The floor of a heater's chassis slides into a case 317 mm wide inside, carries about 6 kg and holds its deck 12 mm above the case's floor. With x from the middle and y from the case's front, M4 screws hold a cooling block at (-138/-54, 69/184), pillars at (-2/36, 227/269), a screen at (53, 58/120/266), a filter at (77/139, 212) and the case at (±140, 90), M3 screws a board at (-34/38, 40/104) and a supply at (109, 56.5/111.5), M5 studs earth leads at (124, 276) and (82, 166), and an M6 bolt a choke at (1, 157) with 1.5 kN. Panels stand at y 13.8 (M4 at x 0/±96) and 318.5 (M4 at x 0/±45), 9.5 mm above the deck, and the rear one's lower edge is folded forward to y 300 on the case's floor; two struts meet M3 screws at x ±152, y 164, 7 mm below it; air rises round y 72; cables are tied down at (-16, 29), (140, 180/250) and (-82/10/105, 302); 200 yearly.

Nearly every hole lies in one plane, so a laser-cut sheet places them all in one setting. Galvanised steel, 1.52 mm thick, needs no paint and earths what is screwed to it.

The long sides are folded down as runners. They slide on the case's floor, stiffen the deck and hold its top 12 mm up. That leaves 10.5 mm below the sheet, enough for screw heads and the choke's 4 mm high clinch nut.

Front and rear edges are folded up 18 mm to meet the panels. The rear flange is only 120 mm long, which covers its screws at ±45 mm.

The two strut holes lie just below the runners' bends, where bending would pull them out of shape, so they are drilled afterwards. Seven slots of 4 x 44 mm let the air through, and pairs of small slots take cable ties.

CAD program (build123d, mm):

```python
"""Tray."""

import math
from build123d import *

CLEAR = {3: 3.4, 4: 4.5, 5: 5.5, 6: 6.6}  # ISO 273 medium
CLINCH_HOLE = {3: 4.2, 4: 5.4, 5: 6.4, 6: 8.7}
T = 1.52  # all sheet, 16 gauge; bent at an inside radius of T
R = 2 * T  # outside radius of a bend
CASE_D = 320
RECESS = 12
FOOT_H = 12
BASE_SCREWS = [(x, 90) for x in (-140, 140)]  # hold the chassis's front, and earth the shell
VENT_W, VENT_L, VENT_PITCH, VENT_COUNT, VENT_Y = 4, 44, 8, 7, 72  # air inlet in base and tray
PLATE_W = 304
OVERLAY_T = 0.25
PLATE_Y = RECESS + OVERLAY_T
PLATE_STUD_XS, FLANGE_SCREW_Z = (-96, 0, 96), 35  # this height is from the table under the case's feet
POST_L = 12  # all clinch standoffs
REAR_SCREW_XS = (-45, 0, 45)  # into the tray's rear flange
DECK_Z, TRAY_W, TRAY_FLANGE, RUNNER_END = FOOT_H + T + POST_L, PLATE_W, 18, 296
BASE_POST_D = 7.1  # clinch standoffs M4 under the tray
STAY_L = 200
STAY_SLOPE = 45
STAY_BACK, STAY_UP = 10.5, 5  # its screws, behind the plate's face and above the base
STAY_FOOT = (PLATE_Y + STAY_BACK + STAY_L * math.cos(math.radians(STAY_SLOPE)), FOOT_H + T + STAY_UP)
TRAY_REAR_FLANGE = 120  # its length
COLD_AT = (-96, 114)
COLD_SCREWS = [(x, y) for x in (-42, 42) for y in (-45, 70)]
CHOKE_AT = (1, 157)
BUS_AT = (2, VENT_Y)
BUS_POSTS = [(x, y) for x in (-36, 36) for y in (-32, 32)]
BANK_AT = (-2, 248)
BANK_ROWS = (-21, 21)
PILLAR_XS = (0, 38)
SCREEN_AT = (64, 162)
SCREEN_SCREWS = [(-11, y) for y in (-104, -42, 104)]
SUPPLY_AT = (109, 84)
SUPPLY_HOLES = [(-27.5, 0), (27.5, 0)]
FILTER_AT = (108, 212)
FILTER_PITCH = 62
EARTH_AT, CONTROL_EARTH_AT = (124, 276), (82, 166)
TIE_BRIDGE, TIE_SLOT_W, TIE_SLOT_L = 4, 2, 6
TRAY_TIES = {"front": (-16, 29, 180), "earth": (140, 250, 270), "supply": (140, 180, 270), "pedal": (105, 302, 0), "pressure": (10, 302, 180), "flow": (-82, 302, 180)}
X, Y, Z = Vector(1, 0, 0), Vector(0, 1, 0), Vector(0, 0, 1)
SIDES = (1, -1)


def rod(d, length, at, along):
    return Solid.make_cylinder(d / 2, length, Plane(at, z_dir=along))


def flange(at, out, up, length, height):
    """A square bend and its leg. at: the middle of the line on the outer face where the bend begins; height: over the outer face."""
    with BuildPart() as bent:
        with BuildSketch(Plane(at, x_dir=out, z_dir=out.cross(up))):
            with Locations((0, R)):
                Circle(R)
                Circle(R - T, mode=Mode.SUBTRACT)
            Rectangle(R, R, align=Align.MIN, mode=Mode.INTERSECT)
            if height > R:
                with Locations((R - T, R)):
                    Rectangle(T, height - R, align=Align.MIN)
        extrude(amount=length / 2, both=True)
    return bent.part


def tie_slots(plane, x, y, turn):
    """To be cut from the sheet that lies under plane."""
    with BuildPart() as slots:
        with BuildSketch(plane), Locations(Pos(x, y) * Rot(0, 0, turn)), GridLocations(0, TIE_BRIDGE + TIE_SLOT_W, 1, 2):
            SlotOverall(TIE_SLOT_L, TIE_SLOT_W)
        extrude(amount=-T)
    return slots.part


def about(centre, places):
    return [(centre[0] + x, centre[1] + y) for x, y in places]


PILLARS = [(x, y) for y in BANK_ROWS for x in PILLAR_XS]
FILTER_SCREWS = about(FILTER_AT, [(s * FILTER_PITCH / 2, 0) for s in SIDES])
SUPPLY_SCREWS = about(SUPPLY_AT, [(y, x) for x, y in SUPPLY_HOLES])
TRAY_NUTS = about(SCREEN_AT, SCREEN_SCREWS) + FILTER_SCREWS
RUNNER_HOLES = [((s * TRAY_W / 2, STAY_FOOT[0], STAY_FOOT[1] - DECK_Z), X * -s) for s in SIDES]

front, back = PLATE_Y + T + R, CASE_D - T - R
with BuildPart() as tray:
    with BuildSketch():
        with Locations((0, (front + back) / 2)):
            Rectangle(TRAY_W - 2 * R, back - front)
        for d, places in ((CLEAR[4], about(COLD_AT, COLD_SCREWS) + about(BANK_AT, PILLARS)), (CLEAR[3], SUPPLY_SCREWS),
                          (CLINCH_HOLE[3], about(BUS_AT, BUS_POSTS)), (CLINCH_HOLE[4], TRAY_NUTS), (CLINCH_HOLE[6], [CHOKE_AT]), (5, [EARTH_AT, CONTROL_EARTH_AT]), (BASE_POST_D, BASE_SCREWS)):
            with Locations(*places):
                Circle(d / 2, mode=Mode.SUBTRACT)
        with Locations((0, VENT_Y)), GridLocations(VENT_PITCH, 0, VENT_COUNT, 1):
            SlotOverall(VENT_L, VENT_W, rotation=90, mode=Mode.SUBTRACT)
    extrude(amount=-T)
    add([tie_slots(Plane.XY, *tie) for tie in TRAY_TIES.values()], mode=Mode.SUBTRACT)
    add(flange((0, front, -T), -Y, Z, TRAY_W - 2 * (R + T), TRAY_FLANGE))
    add(flange((0, back, -T), Y, Z, TRAY_REAR_FLANGE, TRAY_FLANGE))
    for s in SIDES:  # runners, which slide on the base
        add(flange((s * (TRAY_W / 2 - R), (front + T + RUNNER_END) / 2, 0), X * s, -Z, RUNNER_END - front - T, DECK_Z - FOOT_H - T))
    add([rod(CLINCH_HOLE[3], T, *hole) for hole in RUNNER_HOLES], mode=Mode.SUBTRACT)
    add([rod(CLEAR[4], T, (x, PLATE_Y + T, FLANGE_SCREW_Z - DECK_Z), Y) for x in PLATE_STUD_XS], mode=Mode.SUBTRACT)
    add([rod(CLINCH_HOLE[4], T, (x, CASE_D - T, FLANGE_SCREW_Z - DECK_Z), -Y) for x in REAR_SCREW_XS], mode=Mode.SUBTRACT)

result = tray.part
```
